A bronze leaf 0.1 mm thick and 34 mm wide guides the load receiver of an analytical balance, held between clamp edges 84 mm apart, and it may bend only in the last 4 mm before each edge. One of these parts lies on each face of the leaf and keeps the rest straight under forces of up to 14 N along it; four 2 mm rivets pass through the leaf 12 mm either side of its centre line and 34 mm either way from its middle. Base bosses leave 48 mm of width, screw heads come within 3.5 mm of the leaf's face, and part of the weight rides on the receiver; with two leaves in each balance, 12,000 are needed a year.

Alone, the leaf would buckle at about 4π² × 110,000 × 0.0028 / 84² = 1.7 N, far below the 14 N it must carry. Two plates 1 mm thick cure that. Even if they could slide on each other, they would hold π² × 70,000 × 5.7 / 80² = 615 N.

Each plate is 34 mm wide, like the leaf, and 76 mm long. Its straight ends leave exactly 4 mm free before each clamp and set the line where bending starts. The rivets sit 4 mm in from the ends, so the plates are held tight close to that line. Both faces of the leaf get the same plate, which needs only one die.

Sheet 5052-H32 keeps a plate to 34 × 76 × 1 mm³ × 2.7 g/cm³ = 7 g. It is stamped with its four 2.1 mm holes and then tumbled, because a burr would dent the thin leaf.

The part in build123d (millimetres):

```python
"""Guide plate. The leaf's centre line is x = 0, and its middle lies at y = -4."""

from build123d import *

PLATE_T = 1
GUIDE_X = 12
FLEX = 4
COLUMN_Y = (-58, -46)
RECEIVER_Y = (38, 54)
GUIDE_RIVETS = [(x, y) for x in (-GUIDE_X, GUIDE_X) for y in (COLUMN_Y[1] + FLEX + 4, RECEIVER_Y[0] - FLEX - 4)]


def outline(corners):
    """A face from corners (u, v) or (u, v, radius)."""
    clockwise = sum(a[0] * b[1] - a[1] * b[0] for a, b in zip(corners, corners[1:] + corners[:1])) < 0
    face = Face(Wire.make_polygon([c[:2] for c in corners[::-1 if clockwise else 1]]))
    for u, v, r in (c for c in corners if len(c) == 3):
        face = face.fillet_2d(r, [face.vertices().sort_by_distance((u, v, 0))[0]])
    return face


def both_sides(corners):
    """The corners of the right half, and their mirror images."""
    return corners + [(-c[0], *c[1:]) for c in reversed(corners)]


LEAF_LEG, PLATE_Y = 5, (COLUMN_Y[1] + FLEX, RECEIVER_Y[0] - FLEX)
RIVET_HOLES = [(x, y, 2.1) for x, y in GUIDE_RIVETS]
GUIDE_PLATE = both_sides([(GUIDE_X + LEAF_LEG, y, 1) for y in PLATE_Y]), RIVET_HOLES, PLATE_T  # one on each face of a leaf


def stamped(corners, holes, thickness):
    with BuildPart() as piece:
        with BuildSketch():
            add(outline(corners))
            for x, y, d in holes:
                with Locations((x, y)):
                    Circle(d / 2, mode=Mode.SUBTRACT)
        extrude(amount=thickness)
    return piece.part


result = stamped(*GUIDE_PLATE)
```
